On a robot arm the forearm leaves the elbow joint at a right angle. This part turns the corner and carries the wires round it. The datum is the elbow's axis and the still face of its joint.

- Elbow side: a 97 mm g6 spigot on that axis reaches 14 mm past the face. It has sixteen radial M3 threads at 6.2 mm and a 4 mm key pin at 5 mm, on the forearm's side.
- Forearm side: its axis crosses the elbow's axis squarely, 64 mm from the face. The forearm's coupling face is 71 mm from the elbow's axis. From there a 79 mm g6 spigot reaches 14 mm back into this part, with twelve radial M3 threads at 5.2 mm and a key pin at 5 mm, on the side away from the joint.
- Both spigots: the key pin stands midway between two threads.
- Over each neck: a bright ring 2.5 mm wide, then a rubber band that covers the screws up to the face, 10 mm wide at the elbow and 9 mm at the forearm. Ring and band are 108 mm outside at the elbow and 90 mm at the forearm.
- Zero mark: the joint's housing has a tick at its edge. This part needs one that meets it at the joint's zero, a quarter turn anticlockwise from the forearm, seen from the joint.
- Inside: room for a 30 mm tie post and a plug pair.
- Peak load: 107 N m.
- Outside: smooth, no pockets for dirt.
- 400 a year.

A hollow quarter turn that narrows on the way can't be turned or milled cheaply from solid. A356 cast in sand round a core gives it in one piece, and 400 a year doesn't ask for a metal die. Only the two necks are machined.

The outside shrinks smoothly from 107 to 89 mm. The wall is 7 mm at the ends, where the spigots' shoulders need metal, and 4.5 mm halfway round. Load doesn't set it: the small neck, 86 mm outside and 79 mm inside, has a modulus of 18,000 mm³. At 107 N m that is 6 MPa, or about 8 with the screw holes taken off.

Each neck has a bore that ends on a shoulder, a slot for the key pin and countersunk holes. The countersinks lie 0.08 mm nearer the shoulder than the threads, so the screws pull the spigot home. The wide room inside takes the post and plugs.

The model, in FreeCAD:

```python
"""Elbow bend."""

import math

import FreeCAD as App
import Part
from FreeCAD import Vector

LEAD = 0.5  # lead-in chamfer of bores and spigots
SLIP = 0.04  # the key slot's play on its pin
SUNK_HEAD = 6.72  # ISO 10642, M3: head diameter
CLEAR = 3.4  # clearance holes
PIN_D = 4


class Size:
    def __init__(self, d, seam, spigot_d, coupling_n, coupling_z):
        self.d = d
        self.seam = seam
        self.spigot_d = spigot_d
        self.coupling_n = coupling_n
        self.coupling_z = coupling_z

    r = property(lambda j: j.d / 2)
    branch_r = property(lambda j: j.r - 0.5)
    neck_r = property(lambda j: j.r - BAND_T)
    throat_r = property(lambda j: j.spigot_d / 2 - SHOULDER)
    neck_z = property(lambda j: -j.seam - TRIM_W)


MEDIUM = Size(d=108, seam=10, spigot_d=97, coupling_n=16, coupling_z=-6.2)
SMALL = Size(d=90, seam=9, spigot_d=79, coupling_n=12, coupling_z=-5.2)
SPIGOT, SHOULDER, NECK_GAP = 14, 3, 0.5  # coupling: depth of the spigot, the shoulder it stops on, gap at the neck's end
HEAD_SINK = 0.2  # coupling screws lie this far under the neck
DRAW = 0.08  # countersinks lie this much nearer the shoulder than the threads, so that the heads bear and wedge the seam shut
KEY_SLOT_Z = -7.5
BAND_T = 2
TRIM_W = 2.5
MARK_R = 1.5
MARK_DEPTH = 0.3
MARK_ANGLE = -90
NECK_MARK = 4
BEND_OUT, BEND_ALONG = 54, 62  # elbow bend: along the elbow's axis, along the forearm


def polar(r, angle, z=0):
    return Vector(r * math.cos(math.radians(angle)), r * math.sin(math.radians(angle)), z)


def evenly(n, start=0):
    return [start + 360 * k / n for k in range(n)]


def mark_centre(r, angle, z=0):
    return polar(r + MARK_R - MARK_DEPTH, angle, z)


def ring(inner, outer, z0, z1):
    return [(inner, z0), (outer, z0), (outer, z1), (inner, z1)]


def spin(points, place):
    """Revolves a half section, from corners (r, z), about the z axis of a place."""
    corners = [Vector(r, 0, z) for r, z in points]
    half = Part.Face(Part.makePolygon(corners + corners[:1]))
    return half.revolve(Vector(0, 0, 0), Vector(0, 0, 1), 360).transformed(place.toMatrix())


def neck_profile(j):
    """A coupling's neck, from the outside round to the shoulder that the spigot stops on."""
    bore = j.spigot_d / 2
    return [(j.neck_r, j.neck_z), (j.neck_r, -NECK_GAP), (bore + LEAD, -NECK_GAP), (bore, -NECK_GAP - LEAD), (bore, -SPIGOT)]


def cut_neck(body, j, place, mark=None):
    """Machines a coupling's neck on a body: band seat, bore, countersunk holes, key slot and zero mark."""
    body = body.cut(spin([(0, 20), (j.r + 8, 20), (j.r + 8, j.neck_z), *neck_profile(j), (0, -SPIGOT)], place))
    tools = []
    sink_r = SUNK_HEAD / 2 + 2 * HEAD_SINK + DRAW
    for a in evenly(j.coupling_n, 180 / j.coupling_n):
        head = polar(j.neck_r + HEAD_SINK, a, j.coupling_z - DRAW)
        inward = polar(-1, a)
        hole = Part.makeCylinder(CLEAR / 2, 6, head, inward)
        tools.append(hole.fuse(Part.makeCone(sink_r, 0, sink_r, head, inward)))  # 90 degrees
    slot_l, slot_w = j.d - j.spigot_d, PIN_D + SLIP
    tools.append(Part.makeBox(slot_l, slot_w, j.seam, Vector(j.spigot_d / 2 - slot_l / 2, -slot_w / 2, KEY_SLOT_Z)))
    if mark:
        tools.append(Part.makeCylinder(MARK_R, 2 * NECK_MARK, mark + Vector(0, 0, j.neck_z - NECK_MARK)))
    return body.cut([tool.transformed(place.toMatrix()) for tool in tools])


BEND_END = App.Placement(Vector(BEND_ALONG + SMALL.seam, 0, -MEDIUM.seam - BEND_OUT), App.Rotation(Vector(0, 1, 0), 90))
BEND_NECKS = ((MEDIUM, App.Placement()), (SMALL, BEND_END))
BEND_MARK = mark_centre(MEDIUM.branch_r, -MARK_ANGLE)


def bend_body(inside):
    """The elbow bend's outside or its room: circles that shrink through a quarter turn."""
    first, last = (MEDIUM.throat_r + 1, SMALL.throat_r + 1) if inside else (MEDIUM.branch_r, SMALL.branch_r)
    circles = []
    for k in range(7):
        turn, share = math.radians(15 * k), (1 - math.cos(math.pi * k / 6)) / 2
        centre = Vector(BEND_ALONG * (1 - math.cos(turn)), 0, -MEDIUM.seam - BEND_OUT * math.sin(turn))
        circle = Part.Wire(Part.makeCircle(first + (last - first) * share + inside * 2.5 * math.sin(2 * turn)))
        circle.Placement = App.Placement(centre, App.Rotation(Vector(0, 1, 0), -15 * k))
        circles.append(circle)
    body = Part.makeLoft(circles, True, False, False, 8)
    if inside:
        for j, place in BEND_NECKS:  # metal for the shoulders that the spigots stop on
            body = body.cut(spin([(j.throat_r, 0), (j.throat_r, -SPIGOT - 2), (j.throat_r + 12, -SPIGOT - 6), (j.throat_r + 12, 0)], place))
    return body


def make_elbow_bend():
    bend = bend_body(False).cut(bend_body(True))
    for j, place in BEND_NECKS:
        bend = bend.fuse(spin(ring(j.spigot_d / 2 - 1, j.neck_r + 0.5, -j.seam, 0), place)).removeSplitter()
        bend = cut_neck(bend, j, place, BEND_MARK if j is MEDIUM else None)
    return bend


result = make_elbow_bend()
Part.show(result)
```
